A robot's round head looks the same from many sides. Give it a raised crown piece that shows a child which way it faces, and that the depot can renew when it is scuffed.

From the ball's centre, looking along −y: the skin's radius is 91 mm. The front shell has a recess 64 wide, with its floor at radius 88.8. It runs from the face panel, whose arched top edge is 46.5 above the centre in the middle and 31 at x ±65, over the crown to the shell's rear seam at y 0. Two 2.2 × 6.5 tapping screws come from behind at (±16, −55, 58), each through the 1.8 mm floor of a sunk seat 5.4 mm wide.

You may rise up to 10 mm above the skin. Children lean on the head, which looks up by 18°: 100 N straight down, so square to the skin, about 28 mm ahead of the seam. Indoors; 10,000 a year.

To show direction, the crest must be highest over the face and fade out behind. It starts at a nearly flat facet with a rise of up to 6 mm, and sinks to about 1 mm at the rear seam. Across its width the rise falls off toward the edges, so it blends into the ball.

ABS, 2 mm thick, takes knocks and moulds cheaply enough to be a spare part. The inside follows the bulge, so the wall stays even and doesn't sink, except over the bosses. A gap of 0.25 mm runs round it.

Two 4.8 mm bosses reach into the shell's sunk seats and take the screws from inside; no screw shows on top. They run along the gaze, the way the mould opens. Their pilot holes are 15 mm deep, which leaves 3.3 mm of ABS along the hole, and still nearly 2 mm square to the skin. Holes of 12.6 mm would end 3 mm short of the skin's inside and leave 5.7 mm solid, which would sink and mark the top. The bosses' own walls are about 1.8 mm thick at the root, where 1.2 mm, 60% of the skin, is the usual limit. So a fainter mark is still likely, and the first mouldings must be looked at for it.

Under 100 N the bosses carry first. The curved shell then flexes by about half a millimetre until its edges meet the recess's floor. That has to be tested.

The model, in CadQuery:

```python
"""Crest."""

import math
import cadquery as cq

SIDES = (1, -1)
FINE_DRAFT = 0.6
SEAM = 0.25
SMALL_PILOT = 1.8
SMALL_BOSS = 4.8
HEAD_R = 91
HEAD_WALL = 2
HEAD_HALF, CREST_HALF = 65, 32
FACE_TOP = (46.5, 31)  # height in the middle and at the side seams
CREST_ROWS = [(24, 6), (38, 6), (52, 4.8), (66, 3), (80, 1.5), (94, 0.9)]  # angle up from the gaze, rise above the ball
CREST_RIDGE = [(23, 0.05), (17.5, 0.2), (12, 0.5), (6, 0.85), (0, 1)]  # angle to the side, share of the rise
FACET_LEAN, FACET_R = 3, 110
CREST_SCREWS = [(side * 16, -55, 58) for side in SIDES]


def tan(angle):
    return math.tan(math.radians(angle))


def polar(radius, angle):
    return radius * math.cos(math.radians(angle)), radius * math.sin(math.radians(angle))


def rod(at, way, d, length, draft):
    """A round bar that starts with diameter d and widens by its draft."""
    return cq.Workplane(obj=cq.Solid.makeCone(d / 2, d / 2 + length * tan(draft), length, cq.Vector(*at), cq.Vector(*way)))


def pilot(mouth, d, depth):
    """The cored hole for a screw that forms its own thread."""
    r, lead = d / 2, 0.3
    profile = [(0, 0), (r + lead, 0), (r, -lead), (r - depth * tan(FINE_DRAFT), -depth), (0, -depth)]
    return cq.Workplane("XY", origin=mouth).polyline(profile).close().revolve(360, (0, 0, 0), (0, 1, 0))


def face_zone(grow=0):
    """The upper part of the face's outline, drawn back along the gaze with draft."""
    middle, side = FACE_TOP
    wires = []
    for y, more in ((-100, grow + 0.6), (-20, grow - 0.6)):
        radius = (HEAD_HALF**2 + (middle - side) ** 2) / (2 * (middle - side))
        centre, radius = middle - radius, radius + more
        end = centre + math.sqrt(radius**2 - 70**2)
        outline = (
            cq.Workplane("XZ", origin=(0, y, 0))
            .moveTo(-70, 0)
            .lineTo(-70, end)
            .threePointArc((0, centre + radius), (70, end))
            .lineTo(70, 0)
            .close()
        )
        wires.append(outline.val())
    return cq.Workplane(obj=cq.Solid.makeLoft(wires, True))


def crest_zone(grow=0):
    half = CREST_HALF + grow
    section = [(half - 0.6, 10), (half + 0.6, -100), (-half - 0.6, -100), (-half + 0.6, 10)]
    return cq.Workplane("XY", origin=(0, 0, 20)).polyline(section).close().extrude(80)


def to_skin(at, radius):
    """How far a ball of that radius lies ahead of a point."""
    x, y, z = at
    return math.sqrt(radius**2 - x * x - z * z) + y


def crest_body(inset=0):
    """The crest's bulge, which starts at a facet over the face."""
    ridge, sections = [*CREST_RIDGE, *[(-aside, share) for aside, share in reversed(CREST_RIDGE[:-1])]], []
    for angle, rise in CREST_ROWS:
        points = [polar(HEAD_R - inset + share * rise, aside - 90) for aside, share in ridge]
        up, ahead = math.sin(math.radians(angle)), math.cos(math.radians(angle))
        plane = cq.Plane(origin=(0, 0, 0), xDir=(1, 0, 0), normal=(0, up, ahead))
        section = cq.Workplane(plane).spline(points).lineTo(points[-1][0], -60).lineTo(points[0][0], -60).close()
        sections.append(section.val())
    brow = math.degrees(math.asin(FACE_TOP[0] / HEAD_R))
    facet = (
        cq.Workplane("XY", origin=(0, FACET_R, -40))
        .circle(FACET_R - inset)
        .extrude(150)
        .rotate((0, 0, 0), (1, 0, 0), -FACET_LEAN)
        .translate((0, *polar(-HEAD_R, -brow)))
    )
    return cq.Workplane(obj=cq.Solid.makeLoft(sections)).intersect(facet)


crest = (
    crest_body()
    .intersect(crest_zone(-SEAM))
    .cut(crest_body(HEAD_WALL))
    .cut(face_zone(SEAM))
    .cut(cq.Workplane("XY", origin=(-50, -SEAM, 0)).box(100, 30 + SEAM, 100, centered=False))
)

boss_limit = crest_body(HEAD_WALL / 2)
for tip in CREST_SCREWS:
    crest = crest.union(rod(tip, (0, -1, 0), SMALL_BOSS, 22, FINE_DRAFT).intersect(boss_limit))

# The pilot holes end close under the bulge, so that less solid plastic is left there to sink
for tip in CREST_SCREWS:
    crest = crest.cut(pilot(tip, SMALL_PILOT, to_skin(tip, HEAD_R + 1.3)))

result = crest
```
